- Carries a servo motor's rotor, brake and resolver, and drives the machine: 6.5 N m peak, 3,400 rpm, 490 N across at -15.
- Stations in mm behind the mounting face:
  - -30 to 0: output end 14 k6, key 5 x 5 x 20, M5 centre thread; hubs stop at 0
  - 1.8 to 8.8: lip seal for 17 mm
  - 13 to 25: bearing, bore 17, fitted from the front
  - 35.5 to 85.7: ring, magnet core, ring; bores 19.98, 20 and 19.98, shrunk on from the rear
  - 122 to 131: bearing, bore 15, then a 1 mm circlip
  - 151 to 163: brake hub, bore 12, key 4 x 4 x 10, a 0.5 shim each side, circlip
  - 168 to 184: resolver rotor, bore 9.52, key 2 x 2 x 8, then 0.5 shim and M8 x 1 locknut, 9.2 high
- Room ends at 196. 400 a year.

Every piece must slide on from one end, so the diameters fall both ways from a collar of 22 mm between 25 and 35.5. The front bearing stops on one side of it and the rotor on the other.

C45 is turned from bar and its keyways are milled, all three on one line. The seal's track is hardened, and the seats are ground between centres. The track is 16.92, so the 17 mm bearing passes without scratching it. A plain M5 hole and a flat rear end would give the centres no seat, so each end has a 60° cone. The M5 hole's opens to 8.1 mm. The rear end has a 2 mm centre hole, 4.5 mm deep, whose cone opens to 4.25 mm and leaves a rim of 1.2 mm inside the thread's chamfer.

Bending is worst at the front bearing: 490 N x 34 mm on a 17 mm section gives 35 MPa, little for this steel.

The rotor seat is 20.03, an interference of 0.03 in the core and 0.05 in the rings. Behind it a waist of 19 lets them pass and ends in the rear bearing's shoulder. Bearing seats are 0.01 over size; the brake and resolver seats are 0.02 under their bores, to slide on by hand. The thread ends at 195, with a 6.6 mm relief.

The part in FreeCAD (millimetres):

```python
"""Shaft."""

import math
import FreeCAD as App
import Part
from FreeCAD import Vector

FRONT_L = 40
STATOR_L = 41
REAR_L = 48
STATOR_AT = FRONT_L
REAR_AT = STATOR_AT + STATOR_L
BRAKE_HOUSING_AT = REAR_AT + REAR_L
LEAD_IN = 0.5
SPIGOT_L = 5
TAP_DRILL = {2.5: 2.05, 3: 2.5, 4: 3.3, 5: 4.2}
FRONT_BEARING = (17, 40, 12)  # 6203, slides in its seat; 20,000 hours under 490 N at 3,000 rpm
REAR_BEARING = (15, 32, 9)  # 6002, clamped by the bearing cap
FRONT_BEARING_AT, REAR_BEARING_AT = 13, 122
JOURNAL_FIT = 0.01  # m5
SEAL_TRACK_D = FRONT_BEARING[0] - 0.08  # within the h11 of DIN 3760; the bearing passes over it without touching
SHIM_T = 0.5  # DIN 988; at the brake it is picked in steps of 0.1
BEARING_CLIP_GROOVE = 14.3
BRAKE_CLIP_GROOVE = 11.5
SHAFT_CLIP_SLOT = 1.1
SHEET, SHEETS = 0.5, 80
STACK_L = SHEET * SHEETS  # the stack is built to this length within one sheet
STACK_AT = STATOR_AT + (STATOR_L - STACK_L) / 2
CORE_L = STACK_L + 0.2
CORE_BORE, CORE_FIT = 20, 0.03  # both ground; at its loosest the fit holds 130 N m
BALANCE_T = 5
BALANCE_AT = (STACK_AT - BALANCE_T, STACK_AT + CORE_L)
BRAKE_AT = BRAKE_HOUSING_AT + SPIGOT_L
HUB_BORE = 12
HUB_L = 12
HUB_AT = 151
BRAKE_KEY = (4, 4, 10, 2.5)  # DIN 6885 A: width, height, length, depth in the shaft
RESOLVER_AT = 168
RESOLVER_L = 16
RESOLVER_BORE = 9.52
RESOLVER_KEY = (2, 2, 8, 1.2)
SLIP = 0.02  # play of what slides on by hand
SHAFT_D, SHAFT_L = 14, 30
KEY = (5, 5, 20, 3)  # DIN 6885 A: width, height, length, depth in the shaft
KEYWAY_FIT = 0.03
SHAFT_COLLAR_D, SHAFT_WAIST_D, SHAFT_FREE_D = 22, 19, 14.8
SHOULDER_D, SEAL_LEAD_L = 16.4, 0.7  # the shoulder stops a hub with a bore chamfer of 1
TAIL_THREAD = 8
TAIL_RELIEF_D = 6.6
TAIL_RELIEF_W = 2
SHAFT_END = 195
RESOLVER_END = RESOLVER_AT + RESOLVER_L
END_THREAD, END_THREAD_L, END_DRILL_L, END_CONE_D = 5, 12.5, 17, 8.1  # DIN 332 centre hole
TAIL_CENTRE_D, TAIL_CENTRE_L, TAIL_CONE_D = 2, 4.5, 4.25  # DIN 332 A, for grinding between centres
CENTRE_ANGLE = 60


def half_section(points):
    """A closed profile, ready to be revolved about z."""
    corners = [Vector(x, 0, z) for x, z in points]
    return Part.Face(Part.makePolygon(corners + corners[:1]))


def to_axis(points):
    return half_section([(0, points[0][1]), *points, (0, points[-1][1])])


def bore(d, depth, station, direction):
    """A hole from a station on the axis into the shaft."""
    return Part.makeCylinder(d / 2, depth, Vector(0, 0, station), direction)


def counter_sink(d, station, direction):
    """The cone of a centre hole, down to its tip."""
    height = d / 2 / math.tan(math.radians(CENTRE_ANGLE / 2))
    return Part.makeCone(d / 2, 0, height, Vector(0, 0, station), direction)


FRONT_JOURNAL_D, REAR_JOURNAL_D = FRONT_BEARING[0] + JOURNAL_FIT, REAR_BEARING[0] + JOURNAL_FIT
CORE_SEAT_D, HUB_SEAT_D, RESOLVER_SEAT_D = CORE_BORE + CORE_FIT, HUB_BORE - SLIP, RESOLVER_BORE - SLIP
COLLAR_AT = FRONT_BEARING_AT + FRONT_BEARING[2]
BEARING_CLIP_AT, HUB_SEAT_AT, BRAKE_CLIP_AT = REAR_BEARING_AT + REAR_BEARING[2], HUB_AT - SHIM_T, HUB_AT + HUB_L + SHIM_T
KEY_AT, BRAKE_KEY_AT, RESOLVER_KEY_AT = -SHAFT_L / 2, HUB_AT + HUB_L / 2, RESOLVER_AT + RESOLVER_L / 2
KEYWAYS = [(SHAFT_D, KEY, KEY_AT), (HUB_SEAT_D, BRAKE_KEY, BRAKE_KEY_AT), (RESOLVER_SEAT_D, RESOLVER_KEY, RESOLVER_KEY_AT)]
CORE_SEAT_AT, CORE_SEAT_END = BALANCE_AT[0], BALANCE_AT[1] + BALANCE_T


def shaft_step(d, start, end, lead=0.3):
    """One diameter of the shaft, from its shoulder to its chamfered end."""
    return [(d / 2, start), (d / 2, end - math.copysign(lead, end - start)), (d / 2 - lead, end)]


SEAL_TRACK = [
    (FRONT_JOURNAL_D / 2, FRONT_BEARING_AT - 1), (SEAL_TRACK_D / 2, FRONT_BEARING_AT - 2), (SEAL_TRACK_D / 2, SEAL_LEAD_L), (SHOULDER_D / 2, 0),
]  # from the bearing's seat to the shoulder
SHAFT_FRONT = [(SHAFT_COLLAR_D / 2, COLLAR_AT), (FRONT_JOURNAL_D / 2, COLLAR_AT), *SEAL_TRACK, *shaft_step(SHAFT_D, 0, -SHAFT_L, LEAD_IN)]
SHAFT_MIDDLE = [
    (SHAFT_COLLAR_D / 2, CORE_SEAT_AT), (CORE_SEAT_D / 2, CORE_SEAT_AT), (CORE_SEAT_D / 2, CORE_SEAT_END), (SHAFT_WAIST_D / 2, CORE_SEAT_END + 2),
    (SHAFT_WAIST_D / 2, REAR_BEARING_AT),
]
SHAFT_REAR = [
    (REAR_JOURNAL_D / 2, REAR_BEARING_AT), (REAR_JOURNAL_D / 2, BRAKE_AT), *shaft_step(SHAFT_FREE_D, BRAKE_AT + 0.5, HUB_SEAT_AT),
    *shaft_step(HUB_SEAT_D, HUB_SEAT_AT, RESOLVER_AT), *shaft_step(RESOLVER_SEAT_D, RESOLVER_AT, RESOLVER_END - TAIL_RELIEF_W),
    *shaft_step(TAIL_THREAD, RESOLVER_END - TAIL_RELIEF_W, SHAFT_END, 0.7),
]
SHAFT_GROOVES = [
    (BEARING_CLIP_GROOVE, BEARING_CLIP_AT, SHAFT_CLIP_SLOT), (BRAKE_CLIP_GROOVE, BRAKE_CLIP_AT, SHAFT_CLIP_SLOT), (TAIL_RELIEF_D, RESOLVER_END - TAIL_RELIEF_W, TAIL_RELIEF_W),
]  # diameter, station, width


def keyway(d, key, station):
    """A round-ended keyway on the shaft's +x side, from its floor outward."""
    x = d / 2 - key[3]
    r = (key[0] - KEYWAY_FIT) / 2
    low, high = station - key[2] / 2 + r, station + key[2] / 2 - r
    a, b, c, e = Vector(x, -r, low), Vector(x, -r, high), Vector(x, r, high), Vector(x, r, low)
    outline = Part.Wire([
        Part.LineSegment(a, b).toShape(),
        Part.Arc(b, Vector(x, 0, high + r), c).toShape(),
        Part.LineSegment(c, e).toShape(),
        Part.Arc(e, Vector(x, 0, low - r), a).toShape(),
    ])
    return Part.Face(outline).extrude(Vector(key[1], 0, 0))


UP, DOWN = Vector(0, 0, 1), Vector(0, 0, -1)

shaft = to_axis(SHAFT_FRONT[::-1] + SHAFT_MIDDLE + SHAFT_REAR).revolve(Vector(0, 0, 0), UP, 360)
for d, at, width in SHAFT_GROOVES:
    ring = bore(SHAFT_COLLAR_D, width, at, UP).cut(bore(d, width, at, UP))
    shaft = shaft.cut(ring)
for d, key, station in KEYWAYS:
    shaft = shaft.cut(keyway(d, key, station))
shaft = shaft.cut(bore(END_THREAD, END_THREAD_L, -SHAFT_L, UP))
shaft = shaft.cut(bore(TAP_DRILL[END_THREAD], END_DRILL_L, -SHAFT_L, UP))
shaft = shaft.cut(counter_sink(END_CONE_D, -SHAFT_L, UP))
shaft = shaft.cut(bore(TAIL_CENTRE_D, TAIL_CENTRE_L, SHAFT_END, DOWN))
shaft = shaft.cut(counter_sink(TAIL_CONE_D, SHAFT_END, DOWN))

result = shaft.removeSplitter()
Part.show(result)
```
